- Carries one end of a door pocket in a refrigerator. The pocket lifts off for washing.
- Worst load: 100 N of bottles in one pocket, so 50 N downward here.
- Datum: the door's side wall and the underside of the pocket's rim.
- The pocket's body hangs 10 mm from the wall. Its rim reaches to 2.6 mm from the wall. Both are measured at the middle of this part: the wall has 3° of draft, and comes nearer to the pocket toward the door's front. Two ribs hang 12 mm below the rim, with 27.6 mm between them, to keep the pocket from sliding.
- The wall is formed polystyrene about 1.3 mm thick. It may be pierced, and its back can be reached until foam is injected there.
- Cold, damp air; food spills.
- 720,000 a year.

The pocket's rim needs a ledge, and the ribs need something to straddle. A block 26 mm long fits between them with 0.8 mm at each side. It stands 9 mm out, 1 mm short of the pocket's body, so the rim bears on about 6 mm of it. The wall's draft turns the block by 3°, which leaves about 0.4 mm to the rib and to the body at the nearest corners. It still clears both.

Screws would need metal behind the thin wall. At this number I mould two 3.8 mm studs on the back, 14 mm apart, push them through the wall and form their ends over with heat. The foam then buries the heads.

With 50 N acting about 6 mm from the wall, the block tips about its lower edge, 5 mm below the studs. Each stud is pulled with about 30 N, or under 3 MPa. ABS takes that easily.

The block is hollowed from its outer face to 2 mm walls, which avoids sink marks.

The model, in FreeCAD:

```python
"""Lug. Its top lies at z = 0 and its back on x = 0; its studs are staked over a liner as thick as grip."""

from math import cos, radians, sin, tan
import FreeCAD as App
import Part
from FreeCAD import Vector

PANEL = 1.2
DYKE_DRAFT = 3
LUG_L = 26
LUG_PITCH = 14


def outline(length, width, r, z):
    """A rectangle with corners r, centred on the z axis at height z."""
    x, y = length / 2 - r, width / 2 - r
    centres = [Vector(x, y, z), Vector(-x, y, z), Vector(-x, -y, z), Vector(x, -y, z)]
    arcs = [
        Part.makeCircle(r, c, Vector(0, 0, 1), 90 * i, 90 * (i + 1))
        for i, c in enumerate(centres)
    ]
    edges = []
    for i, arc in enumerate(arcs):
        following = arcs[(i + 1) % 4]
        start = arc.valueAt(arc.LastParameter)
        end = following.valueAt(following.FirstParameter)
        edges += [arc, Part.makeLine(start, end)]
    return Part.Wire(edges)


def tub(placement, length, width, depth, r, draft=1):
    """A drafted block that narrows along the placement's z axis, with corners r."""
    inset = depth * tan(radians(draft))
    base = outline(length, width, r, 0)
    end = outline(length - 2 * inset, width - 2 * inset, r - inset, depth)
    block = Part.makeLoft([base, end], True, True)
    block.Placement = placement
    return block


DYKE_T = PANEL * (cos(radians(DYKE_DRAFT)) + sin(radians(DYKE_DRAFT)))
STUD_D, STUD_L, STUD_HEAD = 3.8, 7, 7
grip = DYKE_T

front = App.Placement(
    Vector(9, 0, -5),
    App.Rotation(Vector(0, 1, 0), Vector(0, 0, -1), Vector(-1, 0, 0), "ZXY"),
)
back = App.Placement(
    Vector(0, 0, -5),
    App.Rotation(Vector(0, 1, 0), Vector(0, 0, 1), Vector(1, 0, 0), "ZXY"),
)

lug = tub(back, LUG_L, 10, 9, 3, 0.6)
lug = lug.cut(tub(front, LUG_L - 4, 6, 7, 1.5))

studs = []
heads = []
for y in (-LUG_PITCH / 2, LUG_PITCH / 2):
    studs.append(
        Part.makeCone(
            STUD_D / 2,
            STUD_D / 2 - grip * tan(radians(0.6)),
            grip,
            Vector(0, y, -5),
            Vector(-1, 0, 0),
        )
    )
    heads.append(
        Part.makeCylinder(
            STUD_HEAD / 2,
            (STUD_L - grip) * ((STUD_D - 0.1) / STUD_HEAD) ** 2,
            Vector(-grip, y, -5),
            Vector(-1, 0, 0),
        )
    )

result = lug.multiFuse(studs + heads).removeSplitter()
Part.show(result)
```
